This lid closes the data box at a robot's foot and carries its two sockets. Take the box's centre as datum, seen from outside. The cast rim is 174 mm square outside and 158 mm inside, with M6 threads at 75 mm each way. Between rim and lid lie an EPDM rubber gasket, 172 mm square, 2 mm thick and 7 mm wide along its sides, and a 1.6 mm washer at each screw. The data socket has an M25 x 1.5 thread and sits at (0, −50); the probe socket has M16 x 1.5 and sits at (−45, −50). Both threads reach 14 mm behind the lid's outer face and take 4 mm lock nuts inside, 30 and 20 mm across flats. Plugs are pushed and pulled by hand. Water jets must stay out. Yearly need: 800.

A flat plate can do everything asked, given a softer gasket, so I laser-cut it from 5052-H32 aluminium, tumble its edges and powder-coat it. There is no bend and no tool to pay for.

It is 172 mm square, to match the gasket and stay just inside the rim, with 11 mm corner radii. The thickness is 3.04 mm. With a 4 mm nut that uses about 7 of the sockets' 14 mm of thread. A stiffer lid would press the gasket more evenly between screws 150 mm apart, so the seal at mid-side must be checked in the water test. On the brief's solid gasket, this lid won't keep jets out. Even soft solid rubber, squeezed from 2 to 1.6 mm, pushes back with about 0.5 MPa, or 3.5 N per mm of side. Half the lid's width (86 mm, I = 201 mm⁴) would bow 5 × 3.5 × 150⁴ / (384 × 70,000 × 201) = 1.6 mm under that, and the squeeze is only 0.4 mm. So I ask the gasket's designer for closed-cell EPDM sponge, 3 mm thick, with the same outline and the same 1.6 mm washers. At about 0.12 MPa it bows the lid 0.4 mm, and keeps 1 mm of its 1.4 mm squeeze at mid-side. The lid's own shape suits either gasket, but no robot may go out with the solid one under it.

Four 6.6 mm holes take the M6 screws. The socket holes are 25.3 and 16.3 mm, which gives each thread 0.3 mm of play bare, and about 0.15 mm once some 0.07 mm of powder lies on the hole's wall. At 45 mm between centres the two nuts keep 16 mm apart, corner to corner, so a spanner goes round both.

CAD program (CadQuery, mm):

```python
"""Data box lid."""

import cadquery as cq

CLEARANCE = {3: 3.4, 4: 4.5, 5: 5.5, 6: 6.6, 8: 9, 10: 11, 12: 13.5, 16: 17.5, 20: 22, 24: 25}

BOX_SIDE = 170
COVER_PLATE = 3.04
DATA_SOCKET = (0, -50)
DATA_SOCKET_D = 25
PROBE_SOCKET = (-45, -50)
PROBE_SOCKET_D = 16

result = (
    cq.Workplane("XY")
    .rect(BOX_SIDE + 2, BOX_SIDE + 2)
    .extrude(COVER_PLATE)
    .edges("|Z")
    .fillet(11)
    .cut(
        cq.Workplane("XY")
        .rarray(BOX_SIDE - 20, BOX_SIDE - 20, 2, 2)
        .circle(CLEARANCE[6] / 2)
        .extrude(COVER_PLATE)
    )
    .cut(cq.Workplane("XY").moveTo(*DATA_SOCKET).circle((DATA_SOCKET_D + 0.3) / 2).extrude(COVER_PLATE))
    .cut(cq.Workplane("XY").moveTo(*PROBE_SOCKET).circle((PROBE_SOCKET_D + 0.3) / 2).extrude(COVER_PLATE))
)
```
